In a 2000 A busway joint, two flat earth bars meet end to end and are bridged by a pair of plates, one below and one above. Design the lower one.

Datum: the joint's middle, x along the run. The bars are 180 mm wide and 3 mm thick. Their tips stand at x = ±28 and their bevels take another 3 mm. Each needs at least 30 mm of flat contact. The bars slide in along x with the joint slack.

The plate lies in an insulator recess 134 × 185 mm, 2 mm deep, corner radius 3, and must stand proud of it. Two collars, 24 mm in diameter and 4 mm high, rise from the recess floor at y = ±52. The upper plate rests two bumps on this one at y = ±78 while the slot is empty.

Clamp force is about 67 kN. Each plate carries half of a 48 kA earth fault for 1 s. We need 1,200 a year.

Copper keeps the fault heating small. The plate is 3 mm thick, so it stands 1 mm above its recess and the bars meet copper first. Beside the two holes the section is 3 × (184 − 50) = 402 mm². At 24 kA that is 60 A/mm², a rise of roughly 20 K in one second.

The length is 133 mm. From the bar's bevel at x = 31 to the plate's own bevel near x = 64 there is about 33 mm of flat contact. Both ends are bevelled 1.5 mm deep at 30° on the upper face, so an entering bar rides up instead of butting.

The outline, 133 × 184 mm with 3 mm corners, leaves 0.5 mm all round in the recess. The 25 mm holes clear the collars by 0.5 mm. The face is flat because the upper plate's bumps already hold the slot open and need a plain surface to land on.

A flat shape with two round holes is pierced and blanked in a die, then bevelled and tinned on the contact face.

The model, in build123d:

```python
"""Earth plate. The lowest splice plate is flat: the dimples of the one above keep the thin earth slot open."""

from math import radians, tan
from build123d import *

CASE_W = 270
LEAD_IN = 1.5
LEAD_ANGLE = 30
SPLICE_L, SPLICE_W, SPLICE_T, SPLICE_R, SPLICE_HOLE = 133, 184, 3, 3, 25
BOLTS = [(0, -52), (0, 52)]


def lead_in(x, z, depth, angle):
    """The wedge that a bevel takes off the upper edge, at x and z, of an end that faces -x."""
    with BuildPart() as wedge:
        with BuildSketch(Plane.XZ):
            Polygon((x, z - depth), (x + 2 * depth / tan(radians(angle)), z + depth), (x, z + depth), align=None)
        extrude(amount=CASE_W, both=True)
    return wedge.part


wedge = lead_in(-SPLICE_L / 2, SPLICE_T / 2, LEAD_IN, LEAD_ANGLE)
wedges = [wedge, wedge.mirror(Plane.YZ)]
with BuildPart() as plate:
    with BuildSketch():
        RectangleRounded(SPLICE_L, SPLICE_W, SPLICE_R)
    extrude(amount=SPLICE_T / 2, both=True)
    add(wedges, mode=Mode.SUBTRACT)
    with Locations(BOLTS):
        Hole(SPLICE_HOLE / 2)

result = plate.part
```
